Our placement machine carries its industrial computer low in the cabinet, on a single frame tube that is narrower than the computer. Design what goes between them. One per machine, 120 a year.

Datum: the point on the middle line of the tube's top face that lies 440 mm ahead of the tube's middle. The tube is 100 mm wide with corners of radius 12, and runs from front to back. It has M5 threads 20 mm to either side and 130 mm to front and rear.

The computer weighs 7.5 kg and is 180 wide and 300 long. It stands on two runners along its sides. Its ears have 5.5 mm holes 102 mm to either side and 120 mm to front and rear. The runners leave 6 mm under its middle.

The computer is fitted and removed from the front through a door, so nobody can hold a nut underneath. The cabinet is dry.

Since no nut can be held from below, the shelf itself must carry the computer's threads. That sets its thickness: 5 mm gives M5 screws one diameter of thread.

Strength asks for much less. Half the computer's weight, 37 N, acts through a runner, at most 52 mm outside the tube's flat. That is 1.9 N m on a section 300 mm wide, or 1.5 MPa.

The shelf is a flat plate of 5052 aluminium, 230 x 300 mm. It is as long as the computer and reaches 13 mm past the ears' screws. It is laser cut, and the threads are made in a jig. In a dry cabinet it needs no coating.

Four 5.5 mm holes near the middle take the screws into the tube. Their button heads stand less than 3 mm high, so they fit in the 6 mm under the computer.

The model, in FreeCAD:

```python
"""Computer shelf."""

import FreeCAD as App
import Part
from FreeCAD import Vector

SIDES = (-1, 1)
CLEAR = {2: 2.4, 2.5: 2.9, 3: 3.4, 4: 4.5, 5: 5.5, 6: 6.6, 8: 9, 10: 11}  # ISO 273 medium holes
PLATE_T = 5
PC = (180, 300, 260)
PC_SCREWS = (204, 240)
PC_SHELF_SCREWS = (40, 260)


def corners(a, b):
    return [(i * a / 2, k * b / 2) for i in SIDES for k in SIDES]


def holes(points, d, depth):
    return [Part.makeCylinder(d / 2, depth, Vector(*p)) for p in points]


w, h = PC_SCREWS[0] + 26, PC[1]
shelf = Part.makeBox(w, h, PLATE_T, Vector(-w / 2, -h / 2, 0))
shelf = shelf.makeFillet(6, [e for e in shelf.Edges if e.BoundBox.ZLength > PLATE_T / 2])
shelf = shelf.cut(holes([(x, y, 0) for x, y in corners(*PC_SHELF_SCREWS)], CLEAR[5], PLATE_T))
shelf = shelf.cut(holes([(x, y, 0) for x, y in corners(*PC_SCREWS)], 5, PLATE_T))

result = shelf
Part.show(result)
```
